An ironing board changes height as a crosswise axle travels 262 mm along two steel channels. Design the shoe for the axle's ends; the same one must fit left and right.

From the board's middle: the channel's web is at 74.4 mm and its flanges reach in to 65 mm. The inside height is 30.8 mm. The axle is 10 mm thick and ends at 71.9 mm. Its centre is 7.4 mm above the lower flange's inner face. A leg's flat face, which turns on the axle, is at 52.7 mm and must be kept from wandering outward.

Each shoe carries up to 200 N, up or down. The channel is painted; nobody will ever grease it. The shoe must stay on the axle by itself until it is inside the channel. Order 300,000 a year.

Dry running on paint points to acetal, injection moulded. The shoe is a 30 × 30 mm shell, 9 mm deep, which covers the flanges' width. It has 0.4 mm of play above and below and 0.5 mm to the web. On the 24 mm of flat between its rounded corners, 200 N gives 200/(24 × 9) = 0.9 MPa once the shoe has bedded in. The 0.6° draft makes these faces fall away by 0.09 mm over their depth, so a new shoe bears first near its back, at a higher pressure.

The axle runs low in the channel, so its socket sits 8 mm off the shell's middle. Shell and socket have walls of about 2 mm, thinning to 1.4 mm at the socket's open end; they mould evenly where a solid block would sink.

The socket goes on as a boss, 20.8 mm long from the shoe's back, and ends 0.4 mm from the leg, so it also keeps the leg in place. Its bore is 9.85 mm at the floor and widens with the draft. It therefore grips the axle only near the end, enough to hold it until the web takes over. The gate is at one end, clear of the running faces.

The part in CadQuery (millimetres):

```python
"""Slide. A shell that runs in the rail, with a socket for the axle; z = 0 is the face toward the web,
73.9 mm from the board's middle. z points to that middle and y up; x = y = 0 is the axle's centre."""

import cadquery as cq

RAIL_X = 75
RAIL_H = 32
RAIL_T = 0.6
TUBE_WALL = 0.7
OUTER_X = 52
AXLE_DEPTH = 24
SLIDER_D = 10
CHAMFER = 0.5
PLAY, WELD_PLAY, SNUG = 0.4, 0.5, 0.1  # where pieces run; a side, where they run between welded pieces; where they only seat
SLIDE_L, SLIDE_W, SLIDE_WALL, SLIDE_BORE, DRAFT = 30, 9, 2, 9.85, 0.6
SLIDE_X = RAIL_X - RAIL_T - WELD_PLAY
SLIDE_BOSS = SLIDE_X - OUTER_X - TUBE_WALL - PLAY

high, middle = RAIL_H - 2 * (RAIL_T + PLAY), AXLE_DEPTH - RAIL_H / 2

outline = cq.Sketch().rect(SLIDE_L, high).vertices().fillet(SLIDE_WALL + 1)
hollow = (
    cq.Sketch()
    .push([(0, middle)])
    .rect(SLIDE_L - 2 * SLIDE_WALL, high - 2 * SLIDE_WALL)
    .reset()
    .circle(SLIDER_D / 2 + SLIDE_WALL + SNUG, mode="s")
    .clean()
    .reset()
    .vertices()
    .fillet(SLIDE_WALL / 2)
)

slide = cq.Workplane("XY", origin=(0, middle, 0)).placeSketch(outline).extrude(SLIDE_W, taper=DRAFT)
slide = slide.cut(
    cq.Workplane("XY", origin=(0, 0, SLIDE_WALL)).placeSketch(hollow).extrude(SLIDE_W, taper=-DRAFT)
)
slide = slide.edges().filter(lambda e: abs(e.Center().z - SLIDE_WALL) < 0.01).fillet(SLIDE_WALL / 3)

boss = (
    cq.Workplane("XY", origin=(0, 0, SLIDE_W))
    .circle(SLIDER_D / 2 + SLIDE_WALL - 2 * SNUG)
    .extrude(SLIDE_BOSS - SLIDE_W, taper=2 * DRAFT)
)
bore = (
    cq.Workplane("XY", origin=(0, 0, SLIDE_WALL))
    .circle(SLIDE_BORE / 2)
    .extrude(SLIDE_BOSS, taper=-DRAFT)
)
slide = slide.union(boss).cut(bore)

result = slide.edges(cq.selectors.NearestToPointSelector((0, 0, SLIDE_WALL))).fillet(CHAMFER)
```
